A tilting camera has to stand above the controller card of a robot car. This part carries it.

Datum: deck surface on the centre line, y to the rear. M3 screws enter the deck at (±36, 0). Between them is a socket 56 wide and 10.5 mm high; the card slides out of it rearward. The card's display starts at y 10.4 and must stay visible. Toy-brick pins with 6.2 mm collars sit at (±44, 0.5), and tyres start at x ±34.5, y 8.

The camera tilts about an x axis at y -1, z 46.9, from at least 25° down to 60° up, and needs a stop at each end. Its pivot knuckle spans x -10.5 to 11 and takes an M3 screw from each side. The case's back is at y -6, its underside at z 40.7.

Loads: 30 N down on the camera, and 0.6 N m against a stop. 10,000 a year, indoors.

Thin legs beside the socket and a stiff fork above suit sheet steel: one 1.5 mm S235 blank from a progressive die, bent and powder coated.

The legs stand 59.6 mm apart inside, 1.8 mm clear of the socket each side. They are 7.5 mm wide; 0.6 N m shared by two legs gives 600 / 28 = 21 MPa. The bare ends of the bar, between flange and legs, are worse off: each takes its 300 N mm as twist, so 300 / (0.29 x 7.5 x 1.5²) = 61 MPa of shear. S235 yields at about 136 MPa in shear, so 1.5 mm sheet holds. The slotted feet end at x ±40.6, 0.3 mm short of the pins' collars.

The bar's top is at 38.4 mm, where the tilted case meets it at 30° down. A 46 mm wide flange rises from the bar's rear edge to 54.2 mm. It stiffens the bar, stops the camera at the upper end, and its rear face at y 6.75 leaves the display free.

Two ears are bent forward out of the flange, with inner faces at x ±11. That gives contact on one side of the knuckle and 0.5 mm on the other, which takes up the fork's tolerance as long as the coated ears stand at least 21.5 mm apart.

CAD program (build123d, mm):

```python
"""Bridge."""

import math
from build123d import *

pcb_t = 1.6
tyre_d = 44
axle_z = tyre_d / 2
motor_h = 10
m3_clear = 3.2
under_z = axle_z + motor_h / 2
deck_z = under_z + pcb_t
sheet_t, bend_r = 1.5, 1.5
bridge_y, bridge_w, bridge_h, leg_x, foot_x = -29, 7.5, 38.4, 29.8, 40.6
foot_slot = (34.3, 38.8)
foot_slot_w = 3.4
flange_x, flange_top, flange_r = 23, 54.2, 3
ear_x, ear_w, ear_relief, window_r = 11, 8, 1.5, 0.7
ear_end, ear_tip_w, ear_tip_r = 3.5, 6.6, 3
pivot_y = -30
pivot_z = 75.5
flange_y = bridge_w / 2 + bend_r
ear_y, ear_z = pivot_y - bridge_y, pivot_z - deck_z
ear_root_x = ear_x + sheet_t + bend_r
flange_window = (2 * ear_root_x + sheet_t, ear_w + 2 * ear_relief)

t, r, h = sheet_t, bend_r, bridge_h
with BuildPart() as bridge:
    with BuildSketch(Plane.XZ) as arch:
        Polygon((0, h - t), (leg_x, h - t), (leg_x, 0), (foot_x, 0), (foot_x, t), (leg_x + t, t), (leg_x + t, h), (0, h), align=None)
        for places, radius in ((((leg_x, h - t), (leg_x + t, t)), r), (((leg_x, 0), (leg_x + t, h)), r + t)):
            fillet([v for v in arch.vertices() if any(math.dist((v.X, v.Y), p) < 0.01 for p in places)], radius)
    extrude(amount=bridge_w / 2, both=True)
    with BuildSketch():
        SlotOverall(2 * foot_x, bridge_w)
        with Locations((sum(foot_slot) / 2, 0)):
            SlotOverall(foot_slot[1] - foot_slot[0], foot_slot_w, mode=Mode.SUBTRACT)
    extrude(amount=h, mode=Mode.INTERSECT)
    with BuildSketch(Plane.YZ) as upright:
        Polygon((0, h - t), (flange_y + t, h - t), (flange_y + t, flange_top), (flange_y, flange_top), (flange_y, h), (0, h), align=None)
        for place, radius in (((flange_y, h), r), ((flange_y + t, h - t), r + t)):
            fillet(upright.vertices().sort_by_distance((*place, 0))[0], radius)
    extrude(amount=flange_x)
    fillet(bridge.edges().filter_by(Axis.Y).group_by(Axis.Z)[-1].sort_by(Axis.X)[-1], flange_r)
    with BuildSketch(Plane.XZ.offset(-flange_y)):
        with Locations((0, ear_z)):
            RectangleRounded(*flange_window, window_r)
            Rectangle(2 * flange_x, ear_w, mode=Mode.SUBTRACT)
            Rectangle(2 * ear_root_x, ear_w)
    extrude(amount=-t, mode=Mode.SUBTRACT)
    with BuildPart():
        with BuildSketch(Plane.XY.offset(ear_z)) as ear:
            tip = ear_y - ear_end
            Polygon((ear_x, tip), (ear_x + t, tip), (ear_x + t, flange_y), (ear_root_x + 1, flange_y), (ear_root_x + 1, flange_y + t), (ear_x, flange_y + t), align=None)
            for place, radius in (((ear_x + t, flange_y), r), ((ear_x, flange_y + t), r + t)):
                fillet(ear.vertices().sort_by_distance((*place, 0))[0], radius)
        extrude(amount=ear_w / 2, both=True)
        with BuildSketch(Plane.YZ) as side:  # the ear widens toward its root
            edge = [(tip, ear_tip_w / 2), (flange_y - r, ear_w / 2), (flange_y + 2 * t, ear_w / 2)]
            Polygon(*[(y, ear_z - z) for y, z in edge], *[(y, ear_z + z) for y, z in reversed(edge)], align=None)
            fillet(side.vertices().group_by(Axis.X)[0], ear_tip_r)
            with Locations((ear_y, ear_z)):
                Circle(m3_clear / 2, mode=Mode.SUBTRACT)
        extrude(amount=flange_x, mode=Mode.INTERSECT)
    mirror(about=Plane.YZ)

result = bridge.part
```
